Three screw clamps need a body that snaps onto a relay's case; with four per relay that is 400,000 a year. Heights are from the case wall, depths from the body's rear.

Per pole, at 7.2 pitch:
- a bar 3.3 x 1.2 leaves the wall at depth 14 through an opening 3.65 x 4.85, and ends at height 9.6;
- a yoke 6.6 x 5.6 travels 4 along a screw at height 4.5; the screw's head, 6.45 x 3, has its underside at depth 23.1 and must stay captive.

Drivers up to 6 wide come from the front. Others pass at height 14.5, in line with the poles. Wires, to 4 mm² or two of 2.5, enter towards the wall.

The wall's flank pockets are 2.6 deep (depth 5.45 to 15.75) and 9.3 deep (22.35 to 28.05), the latter with a catch edge at 6.65; they are cut 0.9 and 1.25 into the flanks, and behind the catch edge a window is cut 2.2 (depth 22.4 to 26.6). On the two outer bodies a ledge, 20.7 wide and 8.7 high, shuts the rear and reaches in to depth 1; its claw, 10 wide, hooks over the body at height 10.05, as far as depth 2.1. The two inner bodies back onto the case's shoulder, and the outer ones overhang their rearmost 3.6 at height 10. Room: 22.5 wide, 31.7 long.

Loads: 1.2 Nm, 80 N push, 60 N wire pull. Mains voltage.

Live metal and snap keys point to PA6 V0, injection moulded with crossing slides.

Each yoke gets a pocket 7.1 x 6.1, open at the rear for loading. Its flanks stop the yoke from turning: 1.2 Nm over 6.6 mm is about 180 N. The driver's shaft narrows from 6.5 to 6.15, which passes a 6 mm blade but holds the 6.45 head.

A sleeve 3.4 x 4.7 surrounds each bar through the wall, with a funnel to lead it in. Across the pocket the bar rests on two shoulders beside a notch, so it takes the driver's push while the wire still lies flat.

The face stands 10.8 high, under passing drivers whose edge is at 11.5. Ribs between the poles rise to 13.4 and separate the wires.

Long keys, 1.2 thick, carry 0.8 barbs that hook behind the catch edge. Snapping on strains them 1.5 x 1.2 x 0.8 / 6.8² = 3%.

The part in CadQuery (millimetres):

```python
"""Terminal body, from its rear inner corner: x is the height from the case wall, -y the depth from the rear."""

import cadquery as cq

WIDTH = 22.5
WALL = 1.2
DRAFT = 0.5
PLAY = 0.1
SIDE = WIDTH / 2
INSIDE = SIDE - WALL
PITCH = 7.2
POLES = (PITCH, 0, -PITCH)
BODY_L, HEEL_L, HEEL_H, FACE_H, RIB_H, CHANNEL = 31.6, 4, 9.9, 10.8, 13.4, 9.2
KEYS = [((-15.6, -5.5), 2.5, 0.85), ((-27.9, -22.4), 8.5, 1.2)]
KEY_CATCH = 6.8
DIMPLE, DIMPLE_D = (4.5, -14.6), 0.9  # in one flank
SCREW_X, SHAFT_D, THROAT_D = 4.5, 6.5, 6.15  # for a PZ2 driver or a blade of 6
POCKET_W, POCKET_L, HEAD_BORE, FUNNEL, SILL, SILL_GAP = 6.1, 7.1, 6.6, 5.5, 0.8, 2.5
SLEEVE, SLEEVE_L = (3.4, 4.7), 4  # round each bar, through the housing's wall
LEDGE_Y = -1
LEDGE_L = 8.7
LEDGE_W = 20.7
CLAW_W = 10
BAR_Y = -14
BAR_T = 1.2
BAR_W = 3.3
TONGUE_L = 9.6
YOKE_L = 6.6
YOKE_ROOF = 3.5
EYE_W = 3.8
OPENING = 4
LEAD = 0.6
SCREW_L = 8.5
POINT_L = 1.8
HEAD_H = 3


def at_x(x):
    return cq.Workplane("YZ", origin=(x, 0, 0))


def at_y(y):
    """A plane that looks toward the front."""
    return cq.Workplane("XZ", origin=(0, y, 0))


def at_z(z):
    return cq.Workplane("XY", origin=(0, 0, z))


def span(size, middle=0):
    return middle - size / 2, middle + size / 2


def rectangle(plane, u, v):
    return plane.moveTo(sum(u) / 2, sum(v) / 2).rect(abs(u[1] - u[0]), abs(v[1] - v[0]))


def pad(plane, u, v, depth, taper=DRAFT):
    """A drafted rectangular pad or pocket over the spans u and v."""
    return rectangle(plane, u, v).extrude(depth, taper=taper)


def funnel(start, end):
    """A flaring opening along x; each section is x and its spans in y and z."""
    (x0, y0, z0), (x1, y1, z1) = start, end
    first = rectangle(at_x(x0), y0, z0)
    return rectangle(first.workplane(offset=x1 - x0), y1, z1).loft(combine=False)


YOKE_Y = BAR_Y + BAR_T / 2 + OPENING  # the open yoke's floor
HEAD_Y = BAR_Y - BAR_T / 2 - SCREW_L  # the screw head's underside
THROAT_Y = HEAD_Y - HEAD_H - (YOKE_ROOF - POINT_L - LEAD / 2)  # backed off, the thread runs out as the head gets here


def clamp_pockets():
    """A closed box for each yoke and a bore for its screw's head, loaded from behind, and the ledge's seat"""
    screws = [(SCREW_X, z) for z in POLES]
    pockets = at_y(LEDGE_Y).pushPoints(screws).rect(POCKET_L, POCKET_W).extrude(LEDGE_Y - HEAD_Y, taper=DRAFT)
    pockets = pockets.union(at_y(LEDGE_Y).pushPoints(screws).circle(HEAD_BORE / 2).extrude(LEDGE_Y - THROAT_Y))
    for reach, width in ((LEDGE_L, LEDGE_W), (HEEL_H, CLAW_W)):
        pockets = pockets.union(pad(at_y(0), (0, reach + 0.3), span(width + 0.4), -LEDGE_Y))
    return pockets


def bar_slots():
    """Each bar rests in its sleeve and, across the pocket, on the two shoulders of a notched sill"""
    return (
        at_x(-SLEEVE_L)
        .pushPoints([(BAR_Y - PLAY, z) for z in POLES])
        .rect(BAR_T + 2 * PLAY, BAR_W + 2 * PLAY)
        .extrude(SLEEVE_L + TONGUE_L + PLAY)
    )


face = BAR_Y + BAR_T / 2
sill = face + SILL
notch = [(face - PLAY, SILL_GAP / 2 - PLAY), (face + (EYE_W - SILL_GAP) / 2, EYE_W / 2), (sill + SILL, EYE_W / 2)]

body = (
    pad(at_x(0), (-BODY_L, -HEEL_L + PLAY), span(WIDTH), RIB_H)
    .faces(">X")
    .edges("|Z")
    .fillet(0.8)
    .edges()
    .filter(lambda e: abs(e.Center().z) > INSIDE and e.Center().x > 1)
    .fillet(0.3)
)
body = body.union(pad(at_x(0), (-2 * HEEL_L, 0), span(WIDTH), HEEL_H))

for z in (span(PITCH - WALL), ((PITCH + WALL) / 2, INSIDE), (-(PITCH + WALL) / 2, -INSIDE)):  # between the ribs
    body = body.cut(pad(at_x(RIB_H), (-BODY_L - 1, 0), z, FACE_H - RIB_H))
    body = body.cut(pad(at_x(RIB_H), (WALL - BODY_L, BAR_Y - 1.5), z, CHANNEL - RIB_H))
body = body.cut(at_z(-SIDE).moveTo(*DIMPLE).circle(DIMPLE_D / 2).extrude(0.15, taper=45))

for z in POLES:
    body = body.union(pad(at_x(0), span(SLEEVE[0], BAR_Y), span(SLEEVE[1], z), -SLEEVE_L))
    body = body.cut(
        funnel(
            (-SLEEVE_L, span(BAR_T + 1.2, BAR_Y), span(BAR_W + 0.45, z)),
            (1.2 - SLEEVE_L, span(BAR_T - PLAY, BAR_Y), span(BAR_W, z)),
        )
    )  # leads the bar in
    body = body.cut(
        funnel(
            (SCREW_X + YOKE_L / 2, (sill + PLAY, YOKE_Y - 0.3), span(EYE_W, z)),
            (FACE_H, (sill, sill + FUNNEL), span(FUNNEL, z)),
        )
    )
    body = body.cut(
        at_x(SCREW_X)
        .polyline([(y, z + s * w) for s in (1, -1) for y, w in notch[::s]])
        .close()
        .extrude(FACE_H - SCREW_X)
    )  # lets the wires lie flat on the bar
    body = body.cut(
        cq.Workplane(
            obj=cq.Solid.makeCone(
                THROAT_D / 2,
                SHAFT_D / 2,
                BODY_L + THROAT_Y,
                cq.Vector(SCREW_X, THROAT_Y, z),
                cq.Vector(0, -1, 0),
            )
        )
    )

body = body.cut(clamp_pockets())
body = body.cut(bar_slots())

for s in (1, -1):
    for y, reach, thickness in KEYS:  # each key is stepped along its front edge
        body = body.union(pad(at_x(0), y, (s * SIDE, s * (SIDE - thickness)), -reach))
        body = body.cut(pad(at_y(y[0] + 0.2), (0, -0.45 * reach), span(3, s * SIDE), 1, taper=0))
    y, reach, thickness = KEYS[1]
    barb = [(-KEY_CATCH, -0.3), (0.1 - reach, -0.3), (0.1 - reach, 0), (-KEY_CATCH - 0.3, 0.8), (-KEY_CATCH, 0.8)]
    body = body.union(
        at_y(y[1] - 0.2).polyline([(x, s * (SIDE - thickness - h)) for x, h in barb]).close().extrude(3.8)
    )

result = body
```
